In our juice press, a stainless dome hangs from two links right above the open cup. We need the pin that joins them: one per press, 20,000 a year.

From the middle plane, the dome's 12 mm bore runs out to 16.2 mm on each side. Next comes a PTFE-lined bush in each link, 12 mm bore, from 16.5 to 26.5 mm. A round cap closes each end. It is 3 mm thick, its 8.7 mm hole opens outward to 13.7 mm at 120 degrees, and its inner face has to stay at 26.8 mm.

The dome pushes up with as much as 4 kN, shared by the links, which swing with every stroke. Juice and washing water run over the joint. Nothing here may be greased, since it would drip into the drink.

Over an open cup and without grease, the pin has to be rustproof by itself, so it is turned from 304 stainless. Plain stainless would gall in the stainless dome; hard chrome on the journal prevents that, and gives the PTFE bushes a smooth face to run on.

One straight 11.9 mm pin passes through everything. Each link's 2 kN acts 21.5 mm from the middle plane. The pin is loose in the dome, so I take the dome's push as spread evenly along the bore: each half of it acts 8.1 mm from the middle plane. The lever of 13.4 mm makes 26.8 Nm. On a section modulus of 165 mm³ that is 162 MPa, about four fifths of the yield of 304. It holds, but with little to spare.

Both ends step down to an 8.5 mm tenon at 26.8 mm. The caps sit on these shoulders, and the tenons are spread into their countersinks. The shoulders take the riveting force, so the bushes keep 0.3 mm of play at each end. The lead-in is only 0.2 mm, to leave as much shoulder as possible.

The part in CadQuery (millimetres):

```python
"""Dome pin."""

from math import radians, tan
import cadquery as cq

PIVOT_D, PIVOT_PLAY, END_PLAY, PIN_LEAD = 12, 0.1, 0.3, 0.4  # the end play lets the links swing freely
LINK_Y = 17
LINK_EYE_T = 9
CAP_T = 3
CAP_SINK = 13.7
RIVET_D, RIVET_RIM, MARK_D, MARK_DEPTH = 12.5, 0.3, 3, 0.6
TENON_D = 8.5
SINK_ANGLE = 120
LINK_BUSH_LENGTH = 10
LINK_BUSH_Y = LINK_Y - (LINK_BUSH_LENGTH - LINK_EYE_T) / 2
DOME_CAP = LINK_BUSH_Y + LINK_BUSH_LENGTH + END_PLAY
PIN_R = (PIVOT_D - PIVOT_PLAY) / 2


def shoulder(r, z, lead=PIN_LEAD):
    """Where a pin steps down from radius r, with its lead-in."""
    return [(r, z - lead), (r - lead, z)]


def rivet_end(z):
    """The outline of a tenon that is spread into the countersink of a cap at z, up to the axis."""
    sunk = lambda d: z + CAP_T - (CAP_SINK - d) / 2 / tan(radians(SINK_ANGLE / 2))
    top = sunk(RIVET_D) + RIVET_RIM
    return [(TENON_D / 2, sunk(TENON_D)), (RIVET_D / 2, sunk(RIVET_D)), (RIVET_D / 2, top), (MARK_D / 2, top), (0, top - MARK_DEPTH)]


DOME_PIN_STEPS = [*shoulder(PIN_R, DOME_CAP, PIN_LEAD / 2), (TENON_D / 2, DOME_CAP)]
end = DOME_PIN_STEPS + rivet_end(DOME_CAP)

pin = (
    cq.Workplane("XZ")
    .polyline([(r, -z) for r, z in end[::-1]] + end)
    .close()
    .revolve(360, (0, 0, 0), (0, 1, 0))
)

result = pin
```
